This wheel drives the escape pinion of a pendulum clock. It stops and starts with every beat, 132 times a minute.

1. The escape pinion has 8 leaves of module 0.4, 20 degrees, profile shift +0.5. Its axis is 17.6 mm away, and it must turn 10 times for each turn of the wheel.
2. The wheel is pressed on a steel arbor with a ground seat of 2.03 mm, 1.7 mm long, against the end face of a pinion 4.2 mm across.
3. Measured back from that end face, the escape pinion's leaves run from 0.6 mm in front to 2.0 mm behind.
4. Another pinion turns close by, so the wheel's tips must stay within 16.5 mm of its axis.
5. Torque is 0.9 mN m at full wind, and 2.3 mN m if the clock is wound too hard.
6. It should be light, as the train has little power to spare.

20,000 a year.

Ten to one on 8 leaves means 80 teeth, and the 17.6 mm spacing asks for a shift of -0.5 against the pinion's +0.5. The tips then come to 32.4 mm across, or 16.2 mm from the axis, inside the room.

Strength decides little: 2.3 mN m is about 0.14 N at the teeth. Weight decides more, because the wheel is stopped and started at every beat. Four windows take out about 4.3 g and leave some 3.6 g, in a rim 2 mm deep under the roots, four spokes 2.4 mm wide and a hub 7 mm across. Corners of 0.7 mm suit the punch.

The material is C260 brass sheet, 1.2 mm thick, which sits wholly on the seat and within the length of the escape leaves. Blank and windows are stamped, and the teeth are cut in a stack. The 2.0 mm bore grips the seat by 0.03 mm, and the pinion's end face keeps the wheel true.

CAD program (FreeCAD, mm):

```python
"""Third wheel; z = 0 is its rear face, and the end face of its arbor's pinion lies at z = 1.2."""

from math import acos, cos, degrees, pi, radians, sin, tan

import FreeCAD as App
import Part
from FreeCAD import Vector

THIRD_WHEEL = (0.4, 80, -0.5)
PRESSURE_ANGLE = 20
BACKLASH = 0.04
WHEEL_T = 1.2
RIM = 2
SPOKE = 2.4


def polar(r, angle):
    return Vector(r * cos(radians(angle)), r * sin(radians(angle)), 0)


THIRD_BORE = 2


def tip_d(gear):
    """Eight-leaf pinions are topped, to keep a land on their tips."""
    module, teeth, shift = gear
    return module * (teeth + 2 * shift + (1.6 if teeth < 10 else 2))


def root_d(gear):
    module, teeth, shift = gear
    return module * (teeth + 2 * shift - 2.5)


def toothed(gear):
    """The outline of an involute gear, each flank as one arc."""
    module, teeth, shift = gear
    alpha, root, tip = radians(PRESSURE_ANGLE), root_d(gear) / 2, tip_d(gear) / 2
    base = module * teeth / 2 * cos(alpha)
    half = (pi / 2 + 2 * shift * tan(alpha) - BACKLASH / module) / teeth + tan(alpha) - alpha
    rolls = [(r, acos(min(base / r, 1))) for r in (root, (root + tip) / 2, tip)]
    flank = [(r, degrees(half - tan(a) + a)) for r, a in rolls]
    outline = []
    for k in range(teeth):
        rise, fall = ([polar(r, 360 * k / teeth + side * a) for r, a in flank] for side in (-1, 1))
        following = polar(root, 360 * ((k + 1) % teeth) / teeth - flank[0][1])
        outline += [
            Part.Arc(*rise).toShape(),
            Part.LineSegment(rise[2], fall[2]).toShape(),
            Part.Arc(fall[2], fall[1], fall[0]).toShape(),
            Part.LineSegment(fall[0], following).toShape(),
        ]
    return Part.Wire(outline)


def crossings(root_r, bore, thickness):
    """The four windows between a wheel's spokes."""
    windows = Part.makeCylinder(root_r - RIM, thickness).cut(
        Part.makeCylinder(bore / 2 + 2.5, thickness)
    )
    spokes = Part.makeBox(
        2 * root_r, SPOKE, thickness, Vector(-root_r, -SPOKE / 2, 0)
    ).fuse(
        Part.makeBox(SPOKE, 2 * root_r, thickness, Vector(-SPOKE / 2, -root_r, 0))
    )
    windows = windows.cut(spokes)
    upright = [e for e in windows.Edges if e.BoundBox.ZLength > thickness / 2]
    return windows.makeFillet(0.7, upright)


thickness = WHEEL_T
bore = THIRD_BORE
root_r = root_d(THIRD_WHEEL) / 2

result = (
    Part.Face(toothed(THIRD_WHEEL))
    .extrude(Vector(0, 0, thickness))
    .cut(Part.makeCylinder(bore / 2, thickness))
    .cut(crossings(root_r, bore, thickness))
)
Part.show(result)
```
